- Job: the robot-side plate of a hand-operated tool changer. It bolts to the wrist, and the tool seats against its underside. Datum: underside z = 0, tool axis, slides along x.
- Wrist: ISO 9409-1-50-4-M6, with a 31.5 bore, four M6 on a 50 circle at 45 degrees to x, and a 6 mm dowel at (0, 25). The bolt heads bear on the underside.
- Changer body below: a central spigot 26.95 across and 1.5 high; eight M3 screws on a 55.5 circle, 19 degrees to each side of every M6, reaching z = 3.6.
- Tool: its ring bears on the underside from diameter 66 outward.
- Two slides carry lugs 16 wide and 1.5 high, at 19.5 to 22.5 from the axis. The plate must stop them after 2.5 inward and 1.2 outward.
- Load: 20 N m of tilt. Dry indoor use.
- 1,000 a year.

The plate has to centre on the wrist, hold eight screws and stop two slides. It is round, so I turn it from 6061-T6 and mill the rest; red anodising marks it as the robot's half.

It is 68 across, which covers the tool's seat from 66 out to 68. The 4 mm thickness gives the M3 screws 3.6 mm of thread. A pilot of 31.48, 3 high, enters the wrist's bore, and a 27 recess, 1.8 deep, takes the spigot with 0.3 to spare.

Two pockets in the underside run from 17 to 23.7 from the axis. Their end walls stop the lugs: 19.5 - 17 = 2.5 inward and 23.7 - 22.5 = 1.2 outward. At 1.7 deep they clear the lugs by 0.2 and leave 2.3 of plate above. The M6 holes are 6.6, and a 24 bore goes through the middle.

CAD program (FreeCAD, mm):

```python
"""Master plate."""

import math
import FreeCAD as App
import Part
from FreeCAD import Vector

CLEAR = {2.5: 2.9, 3: 3.4, 4: 4.5, 6: 6.6}
BREAK = 0.5
MASTER_D, MASTER_T = 68, 4
PILOT_D, PILOT_H, MASTER_BORE = 31.48, 3, 24
WRIST_PCD = 50
WRIST_DOWEL_D = 6
BODY_PCD, BODY_SCREW_ANGLE = 55.5, 19
SPIGOT_D = 27
SPIGOT_H = 1.5
PUSH = 2.5
SLIDE_BACK = 19.5
SLIDE_SPARE = 1.2
LUG_L = 3
LUG_H = 1.5
LUG_POCKET_W = 20.5
POCKET_R = 2.1


def polar(diameter, angles):
    return [Vector(diameter / 2 * math.cos(math.radians(a)), diameter / 2 * math.sin(math.radians(a)), 0) for a in angles]


DIAGONALS = (45, 135, 225, 315)
WRIST_BOLTS = polar(WRIST_PCD, DIAGONALS)
BODY_SCREWS = polar(BODY_PCD, [a + s * BODY_SCREW_ANGLE for a in DIAGONALS for s in (-1, 1)])


def hole(d, point=Vector(0, 0, 0)):
    return Part.makeCylinder(d / 2, MASTER_T + PILOT_H + 2, point - Vector(0, 0, 1))


def rims(part, radius):
    edges = [e for e in part.Edges if isinstance(e.Curve, Part.Circle) and abs(e.Curve.Radius - radius) < 1e-3]
    return sorted(edges, key=lambda e: e.CenterOfMass.z)


def lug_pockets(depth):
    """The ends of these pockets stop each slide, pressed in and with the tool off."""
    inner, outer = SLIDE_BACK - PUSH, SLIDE_BACK + LUG_L + SLIDE_SPARE
    pockets = []
    for x in (-outer, inner):
        box = Part.makeBox(outer - inner, LUG_POCKET_W, depth, Vector(x, -LUG_POCKET_W / 2, 0))
        corners = [e for e in box.Edges if e.BoundBox.ZLength > depth / 2]
        pockets.append(box.makeFillet(POCKET_R, corners))
    return pockets


plate = Part.makeCylinder(MASTER_D / 2, MASTER_T)
plate = plate.fuse(Part.makeCylinder(PILOT_D / 2, MASTER_T + PILOT_H)).removeSplitter()
plate = plate.cut(hole(MASTER_BORE))
plate = plate.cut(Part.makeCylinder(SPIGOT_D / 2, SPIGOT_H + 0.3))
plate = plate.makeChamfer(
    BREAK, [rims(plate, d / 2)[-1] for d in (MASTER_D, PILOT_D, MASTER_BORE)] + [rims(plate, SPIGOT_D / 2)[0]]
)

holes = [hole(CLEAR[6], p) for p in WRIST_BOLTS]
holes.append(hole(WRIST_DOWEL_D, Vector(0, WRIST_PCD / 2, 0)))
holes += [hole(3, p) for p in BODY_SCREWS]
plate = plate.cut(holes + lug_pockets(LUG_H + 0.2))

result = plate
Part.show(result)
```
